A seal is needed between a motor's rear cap and the brake housing behind it, against dust and splashing water (IP54). It never moves in use, but must survive opening for service.

The cap's face is flat. The housing's end has a recess 0.8 mm deep, and the metal outside it closes fully. The recess is 54.8 mm square, its floor a ledge 1.5 mm wide between the screws, which widens to 6.6 mm across round each screw's 3.6 mm hole; its corners are cut back to 18.1 mm from the centre lines, with a 6 mm root radius. Four M3 screws pass through at 47.6 mm across and 29 mm up, centred on the shaft. Inside, the brake's four diagonal lugs reach 19.5 mm from the centre lines and 25 mm from the axis.

We build 6,000 motors a year.

With metal closing on metal, the recess and the sheet's thickness set the squeeze. A 1 mm sheet in 0.8 mm is pressed by a fifth, however hard the screws are tightened. Ordinary sheet may run 0.2 mm thin, which would leave no squeeze at all, so it must be ordered to 1 ± 0.1 mm: that keeps the squeeze between 11% and 27%. Nitrile rubber suits a static seal against dust, water and machine oil, and a flat shape can be die-cut.

The outline follows the recess with 0.2 mm of play, which gives the squeezed rubber some room to spread. The web is 2.4 mm wide, of which the ledge presses 1.3 mm, and widens round each screw, so the 3.2 mm holes are sealed as well. Outside a hole 1.8 mm of rubber remains.

The widened parts come closest to the brake: they clear its lugs by 0.3 mm. The gasket is one closed ring, so it has no joint to leak and goes in as a single piece.

The part in FreeCAD (millimetres):

```python
"""Housing gasket."""

import math

import FreeCAD as App
import Part
from FreeCAD import Vector

GASKET_T = 1
GASKET_PLAY = 0.2  # to the wall of its recess
BODY = 56.8
RECESS_AT = 19.1
RECESS_R = 5
EDGE_R = 3
M3_CLOSE = 3.2
HOUSING_SCREWS = (47.6, 29)  # pitch across and up
RIM_W = 1  # the housing's rim round the gasket, which takes the screws' force
FRAME_FILLET = 0.5
GASKET_WEB = 2.4


def arc_points(centre, start, end):
    """Start, middle and end of the shorter arc round a centre."""
    towards = (start - centre) + (end - centre)
    towards.normalize()
    return [start, centre + towards * (start - centre).Length, end]


def point_towards(centre, target, radius):
    """The point of a circle that faces the target."""
    direction = target - centre
    direction.normalize()
    return centre + direction * radius


def symmetric_wire(arcs):
    """A closed wire from the arcs of its first quadrant, counterclockwise, with lines between them."""
    loop = []
    for sx, sy in ((1, 1), (-1, 1), (-1, -1), (1, -1)):
        quarter = [[Vector(sx * p.x, sy * p.y, 0) for p in arc] for arc in arcs]
        if sx * sy < 0:
            quarter = [arc[::-1] for arc in quarter[::-1]]
        loop += quarter
    edges = []
    for arc, following in zip(loop, loop[1:] + loop[:1]):
        edges.append(Part.Arc(*arc).toShape())
        if (following[0] - arc[2]).Length > 1e-6:
            edges.append(Part.LineSegment(arc[2], following[0]).toShape())
    return Part.Wire(edges)


def body_outline(width, grow=0):
    """The square of the body, its corners recessed for the mounting screws."""
    side = width / 2 + grow
    recess = RECESS_AT + grow
    recess_r = RECESS_R - grow
    edge_r = max(EDGE_R + grow, FRAME_FILLET)
    mid = recess + recess_r
    a, b = side - edge_r, recess - edge_r
    return symmetric_wire([
        arc_points(Vector(a, b, 0), Vector(side, b, 0), Vector(a, recess, 0)),
        arc_points(Vector(mid, mid, 0), Vector(mid, recess, 0), Vector(recess, mid, 0)),
        arc_points(Vector(b, a, 0), Vector(recess, a, 0), Vector(b, side, 0)),
    ])


def inner_outline(wall, port_d, corner):
    """What an even wall leaves free inside the body's outline, if it is thickened round the housing screws."""
    side = BODY / 2 - wall
    recess = Vector(RECESS_AT + RECESS_R, RECESS_AT + RECESS_R, 0)
    recess_r = RECESS_R + wall
    port = Vector(HOUSING_SCREWS[0] / 2, HOUSING_SCREWS[1] / 2, 0)
    port_r = port_d / 2

    # centres of the corner fillets: side to port, port to recess, recess to top
    c = side - corner
    low = Vector(c, port.y - math.sqrt((port_r + corner) ** 2 - (c - port.x) ** 2), 0)
    high = Vector(recess.x - math.sqrt((recess_r + corner) ** 2 - (c - recess.y) ** 2), c, 0)
    between = port - recess
    d = between.Length
    along = (d ** 2 + (recess_r + corner) ** 2 - (port_r + corner) ** 2) / (2 * d)
    across = math.sqrt((recess_r + corner) ** 2 - along ** 2)
    middle = recess + between * (along / d) + Vector(between.y, -between.x, 0) * (across / d)

    p1 = Vector(side, low.y, 0)
    p2 = point_towards(port, low, port_r)
    p3 = point_towards(port, middle, port_r)
    p4 = point_towards(recess, middle, recess_r)
    p5 = point_towards(recess, high, recess_r)
    p6 = Vector(high.x, side, 0)
    return symmetric_wire([
        arc_points(low, p1, p2),
        arc_points(port, p2, p3),
        arc_points(middle, p3, p4),
        arc_points(recess, p4, p5),
        arc_points(high, p5, p6),
    ])


inset = RIM_W + GASKET_PLAY
up = Vector(0, 0, GASKET_T)
gasket = Part.Face(body_outline(BODY, -inset)).extrude(up)
room = Part.Face(inner_outline(inset + GASKET_WEB, M3_CLOSE + 2 * GASKET_WEB, FRAME_FILLET)).extrude(up)
gasket = gasket.cut(room)
for x in (-HOUSING_SCREWS[0] / 2, HOUSING_SCREWS[0] / 2):
    for y in (-HOUSING_SCREWS[1] / 2, HOUSING_SCREWS[1] / 2):
        gasket = gasket.cut(Part.makeCylinder(M3_CLOSE / 2, GASKET_T, Vector(x, y, 0)))

result = gasket
Part.show(result)
```
